The drive end of our stacker needs a low shelf that carries the bumper and backs the lower edge of the hood, which hangs on its own screws. Depths are from the fork face, widths from the truck's middle.

The body's side plates have their outer faces at 400 and run from 124 to 560 deep. Beyond them two upright webs, at 186 either side, end with a level edge 91 above the floor that reaches to 912 deep. The hood continues the side plates, closes in to 380 at the front, and ends 932 deep with rounded corners; its edge hangs just above 91.

On top lies a bumper deck, 20 kg with its scanners, reaching out to 528 and 1,003. It is fixed by M8 screws at 428 / 180, 500 and 700, and at 150 / 948, on both sides. Below the deck hang its rim, which turns in toward the side plates at 124 to 129 deep, and the heads of the scanners' screws, the inner ones at 442 / 868. The drive wheel and casters need the middle open. 200 trucks a year.

Everything it carries lies at one height, so one flat U does the job: 8 mm S235, laser-cut, 900 mm wide and 828 long, with its top at 91. The arms butt on the side plates, 50 mm wide there, and the front passes under the ends of the webs. Both get welded, which ties the open end of the frame together.

Past the side plates the inner edge steps in to 386 and then 380, so the hood's edge has steel under it all round. The front strip is 77 mm deep.

The arm's weakest run is from the side plate's end to the corner. If half the bumper's weight, 100 N, hung 290 mm out on a 64 mm wide arm, it would see 42 MPa. The eight M8 threads are tapped straight into the 8 mm plate, so the bumper comes off from above.

CAD program (FreeCAD, mm):

```python
"""Ledge. Carries the bumper, and backs the hood's edge. z = 0 is its top, 91 above the floor."""

import math

import FreeCAD as App
import Part
from FreeCAD import Vector

SIDES = (-1, 1)
BODY_X = 400
BODY_Y = (124, 560)
LEDGE_T = 8
LEDGE_X = 450
LEDGE_Y = 962
DECK_SCREWS = [(s * x, y) for s in SIDES for x, y in ((428, 180), (428, 500), (428, 700), (150, 948))]


def outline(z, corners):
    """A face at height z through corners (u, v) or (u, v, radius)."""
    points = [Vector(c[0], c[1], z) for c in corners]
    edges = []
    ends = []
    for i, (p, c) in enumerate(zip(points, corners)):
        if len(c) == 2:
            ends.append((p, None, p))
            continue
        r = c[2]
        a = (points[i - 1] - p).normalize()
        b = (points[(i + 1) % len(points)] - p).normalize()
        half = a.getAngle(b) / 2
        reach = r / math.tan(half)
        middle = p + (a + b).normalize() * (r / math.sin(half) - r)
        ends.append((p + a * reach, middle, p + b * reach))
    for i, (first, middle, last) in enumerate(ends):
        edges.append(Part.LineSegment(ends[i - 1][2], first).toShape())
        if middle is not None:
            edges.append(Part.Arc(first, middle, last).toShape())
    return Part.Face(Part.Wire(edges))


def pad(z, corners, thickness):
    """Extrudes an outline upwards from height z."""
    return outline(z, corners).extrude(Vector(0, 0, thickness))


def holes(spots, d, depth):
    return [Part.makeCylinder(d / 2, depth, Vector(x, y, 0), Vector(0, 0, -1)) for x, y in spots]


start = BODY_Y[0] + 10
ledge = pad(-LEDGE_T, [(-BODY_X, start), (-LEDGE_X, start, 10), (-LEDGE_X, LEDGE_Y, 200), (LEDGE_X, LEDGE_Y, 200), (LEDGE_X, start, 10), (BODY_X, start),
                       (BODY_X, BODY_Y[1]), (386, BODY_Y[1]), (380, 885, 140), (-380, 885, 140), (-386, BODY_Y[1]), (-BODY_X, BODY_Y[1])], LEDGE_T)

result = ledge.cut(holes(DECK_SCREWS, 8, LEDGE_T))
Part.show(result)
```
